This is a loose block for a toddler's sorting box, to be posted through a fan-shaped opening in a 12 mm board. Measured from the fan's point, the opening is a 96° sector of 36.5 mm radius, with all three corners rounded to R3. The box has twelve other openings, of other shapes, and the block must pass through none of them. The block is handled, chewed and dropped indoors by children from 12 months, must be too big for a small parts gauge of 31.7 mm bore, and is wanted 20,000 times a year.

A fan has no arms or hollows that could hook on the rim, so a gap of 0.7 mm a side is enough. In a 12 mm board it still lets the block enter about 5° out of line. The gap mustn't grow much: at 1.4 mm a side the block would slip through the bridge-shaped opening, which is 66 × 36 mm with an arch of 13 mm radius cut from one long side. The block keeps the sector's form, with its arc at 35.8 mm from the opening's point, and measures 50.2 mm wide by 34.1 high.

Its corners follow the opening's and come out at R2.3, which also takes the sharpness off the point.

The length is 33 mm. No direction across the block then measures less than the 31.7 mm bore, whichever way a child turns it.

Beech is hard and dense enough to be chewed and dropped. The straight prism is routed from a thick board beside its neighbours, without turning the board over. The sanding drum rounds both ends to R0.8 before painting.

CAD program (CadQuery, mm):

```python
"""Fan block, standing on one end. The opening's point is at y = -18.25, half the fan's radius below the origin."""

from math import cos, radians, sin
import cadquery as cq

corner_r = 3                                # one radius for the corners of all openings
fan_r, fan_angle = 36.5, 96
block_l = 33                                # too long to slip through an opening sideways
block_r = 0.8                               # the ends, as the sanding drum rounds them
close_play = 0.7                            # for the compact blocks, which would pass wrong openings if smaller


def polar(r, angle):
    """A point at this angle, counted anticlockwise from straight up."""
    return -r * sin(radians(angle)), r * cos(radians(angle))


result = (
    cq.Workplane("XY", origin=(0, -fan_r / 2, 0))
    .moveTo(0, 0)
    .lineTo(*polar(fan_r, -fan_angle / 2))
    .threePointArc((0, fan_r), polar(fan_r, fan_angle / 2))
    .close()
    .offset2D(-close_play)
    .extrude(block_l)
    .edges("|Z").fillet(corner_r - close_play)
    .faces("|Z").edges().fillet(block_r)
)
```
